Between the ends of two 5 mm plates, whose facing sides are 15 mm apart, this piece holds the upper eye of a rover's damper. Measured from the plates' outer edge, two M3 bolts pass through plates and piece at 4.5 and 13.5 mm, the plates end at 18 mm, and the eye's axis lies at 27 mm, parallel to that edge; the eye is 8 mm wide and 12 mm across, and the damper leaves it inward and about 54° downward, growing thicker from 11 mm beyond the axis. It swings by some 4° on a shoulder screw of 6 × 20 mm with a 1.6 mm washer, its spring pushes with up to 132 N, and it must never be pinched; twelve a year, for outdoor use.

The screw sets the width. Its shoulder is 20 mm long, so an 18 mm fork and the 1.6 mm washer leave 0.4 mm over. The lock nut then seats on the shoulder and cannot squeeze the fork onto the eye.

The slot is 8.4 mm wide, 0.2 mm clear on each side of the eye, and leaves cheeks of 4.8 mm. Its round end starts 17 mm from the outer edge, which clears the eye. The block is 35 mm long: the cheeks' far corners lie 10.97 mm from the pin, just short of the 11 mm where the damper thickens, at any swing.

With 132 N on two cheeks the bearing pressure is only about 2 MPa, so 6061-T6 is ample. The block is milled from bar, because the slot and the cross hole must be square to each other. The pin hole is 6.1 mm, an easy running fit. The alloy's own oxide protects it in the wet.

The model, in CadQuery:

```python
"""Tip block."""

import cadquery as cq

TIP_W = 18
TIP_H = 15
TIP_L = 35
TIP_BOLTS, TIP_PIN, TIP_SLOT_END = (4.5, 13.5), 27, 17  # from the block's outer end
FORK_GAP = 8.4
PIN_HOLE = 6.1
CLEAR = {3: 3.4, 4: 4.5, 5: 5.5, 6: 6.6}

block = (
    cq.Workplane("XY")
    .box(TIP_W, TIP_L, TIP_H, centered=(True, False, True))
    .pushPoints([(0, TIP_L)])
    .slot2D(2 * (TIP_L - TIP_SLOT_END), FORK_GAP, 90)
    .cutBlind(TIP_H, both=True)
    .pushPoints([(0, y) for y in TIP_BOLTS])
    .circle(CLEAR[3] / 2)
    .cutBlind(TIP_H, both=True)
)
pin = (
    cq.Workplane("YZ", origin=(0, TIP_PIN, 0))
    .circle(PIN_HOLE / 2)
    .extrude(TIP_W, both=True)
)

result = block.cut(pin)
```
